- One of the two parallel plates of a detent lever. The lever presses a roller into the notches of a star wheel, and so defines a switch's positions.
- Datum: the pivot, a fixed 3.9 mm stud. In line with it, 25 mm away, is the roller's pin; at 50 mm is the pin on which the spring pushes. Both pins have 2.2 mm spigots, riveted at assembly.
- Load on each plate: 25 N from the spring, 50 N back from the roller, 25 N at the pivot. The lever swings 13°.
- Room along the pivot: 2.7 mm between the star wheel and a passing pawl, rivet heads and play included.
- Room across: at the roller, the star wheel's collar is 7.7 mm from the line of holes. On the other side, the spring guide's shoulders begin at 10 mm.
- Same plate for front and rear, upper and lower levers.
- Greased, enclosed, 80,000 a year.

Each plate is a beam loaded in its own plane by 25 N at both ends and 50 N in the middle. A flat blank is stiff in that direction, so strip 1.5 mm thick is enough, and it leaves room for the rivet heads within the 2.7 mm.

The bar is 6.8 mm deep. It is weakest where it leaves the middle eye, 21.1 mm from the end load: 25 x 21.1 / (1.5 x 6.8² / 6) = 46 MPa. DC01 carries that without heat treatment.

Round eyes of 9 mm diameter surround all three holes, so that metal remains beside the 4 mm pivot hole and under the rivet heads. They stay well inside the room on both sides.

The pivot hole is reamed to 4 mm and turns on the stud with 0.1 mm of play. The other two, 2.2 mm, fit the pins' spigots. As the plate is flat, it can be turned over, and one die serves all four places. At 80,000 a year it is blanked, tumbled and zinc plated.

CAD program (CadQuery, mm):

```python
"""Snap lever.

The origin is the hole for the roller's pin; the pivot is at X = 25, and the star wheel lies toward -Y.
"""

import math

import cadquery as cq

LEVER_ARM = 25
LEVER_T = 1.5
LEVER_BAR = (-2.3, 4.5)
LEVER_EYE_D = 9
STUD_D = 4
SPIGOT_D = 2.2

eye_r = LEVER_EYE_D / 2
bar_bottom, bar_top = LEVER_BAR
# half width of an eye where it meets the lower edge of the bar
eye_x = math.sqrt(eye_r**2 - bar_bottom**2)

# the upper edge of the bar is tangent to the eyes
lever = (
    cq.Workplane("XY")
    .moveTo(-LEVER_ARM, bar_top)
    .lineTo(LEVER_ARM, bar_top)
    .threePointArc((LEVER_ARM + eye_r, 0), (LEVER_ARM - eye_x, bar_bottom))
    .lineTo(eye_x, bar_bottom)
    .threePointArc((0, -eye_r), (-eye_x, bar_bottom))
    .lineTo(-LEVER_ARM + eye_x, bar_bottom)
    .threePointArc((-LEVER_ARM - eye_r, 0), (-LEVER_ARM, bar_top))
    .close()
    .extrude(LEVER_T)
)
lever = (
    lever.faces(">Z")
    .workplane(origin=(0, 0, 0))
    .pushPoints([(0, 0), (-LEVER_ARM, 0)])
    .hole(SPIGOT_D)
)
lever = (
    lever.faces(">Z")
    .workplane(origin=(0, 0, 0))
    .pushPoints([(LEVER_ARM, 0)])
    .hole(STUD_D)
)

result = lever
```
